Between a glue valve and its disposable tip we need a nozzle. Zero is the valve's flat outlet face, 12.6 mm across with a 2 mm hole; everything hangs below it.

A clamping nut holds the nozzle against this face. Inside, the nut is 13 mm wide down to −3, where its floor begins; the floor has a 9.5 mm hole and ends at −6.

The tip has a Luer hub to ISO 80369-7 with a 6% taper; its mouth measures 4.27 to 4.39 mm and sits at −13 or lower. A small nut with an M9 x 0.75 thread pulls the hub on; its upper edge comes up to −6.5.

Silicone at 0.6 MPa flows through. Tips are changed several times a shift, and hardened glue is drilled or picked out. We build 300 a year.

Tip changes and picking out cured glue would soon damage a soft taper, so the nozzle is 303 stainless, turned in one piece and passivated.

The top flange is 12 mm in diameter and 3 mm thick. It drops into the clamping nut and rests on its floor. At worst the glue pushes it off with 0.6 × 113 = 68 N, which the nut carries. Flange and valve meet metal to metal, so both faces must be flat and clean.

Below is a 9 mm stem with the M9 thread for the tip's nut. It ends at −12, at least 1 mm above the hub's mouth. Without that gap the hub could land on the shoulder before the taper grips.

The taper runs from 4.45 mm at the shoulder to 4.0 mm at its end, over 7.5 mm. The 2 mm bore matches the valve's outlet and keeps 1 mm of wall at the thin end. But the stem has 0.25 mm of play all round in the nut's 9.5 mm hole, so the two bores can sit that far out of line and leave a step for glue to cure behind. A 1.9 mm pin through the nozzle, 3 mm into the outlet, lines them up while the nut is tightened.

The part in build123d (millimetres):

```python
"""Nozzle. The valve's outlet face, zero in the brief, lies at z = -23 here."""

from build123d import *

SEAT_END = -23
ORIFICE = 2
NOZZLE_D = 9
NOZZLE_FLANGE = (12, 3)
NOZZLE_Z = -35
LUER_D = 4
LUER_L = 7.5


def outline(plane, corners, voids=()):
    """A polygon less its voids; a third number at a corner is its radius."""
    with BuildSketch(plane) as sketch:
        for loop, mode in [(corners, Mode.ADD), *[(void, Mode.SUBTRACT) for void in voids]]:
            area = sum(a[0] * b[1] - a[1] * b[0] for a, b in zip(loop, [*loop[1:], loop[0]]))
            Polygon(*[c[:2] for c in (loop if area > 0 else loop[::-1])], align=None, mode=mode)
            for corner in loop:
                if len(corner) == 3:
                    fillet(sketch.vertices().sort_by_distance((*corner[:2], 0))[0], corner[2])
    return sketch.sketch


def lathe(corners, mode=Mode.ADD):
    """Revolves (diameter, z) corners about z."""
    revolve(outline(Plane.XZ, [(c[0] / 2, *c[1:]) for c in corners]), Axis.Z, mode=mode)


flange, thick = NOZZLE_FLANGE
with BuildPart() as nozzle:
    lathe([(ORIFICE, SEAT_END), (flange, SEAT_END), (flange, SEAT_END - thick), (NOZZLE_D, SEAT_END - thick), (NOZZLE_D, NOZZLE_Z + 0.5), (NOZZLE_D - 1, NOZZLE_Z),
           (LUER_D + 0.06 * LUER_L, NOZZLE_Z, 0.4), (LUER_D, NOZZLE_Z - LUER_L), (ORIFICE, NOZZLE_Z - LUER_L)])

result = nozzle.part
```
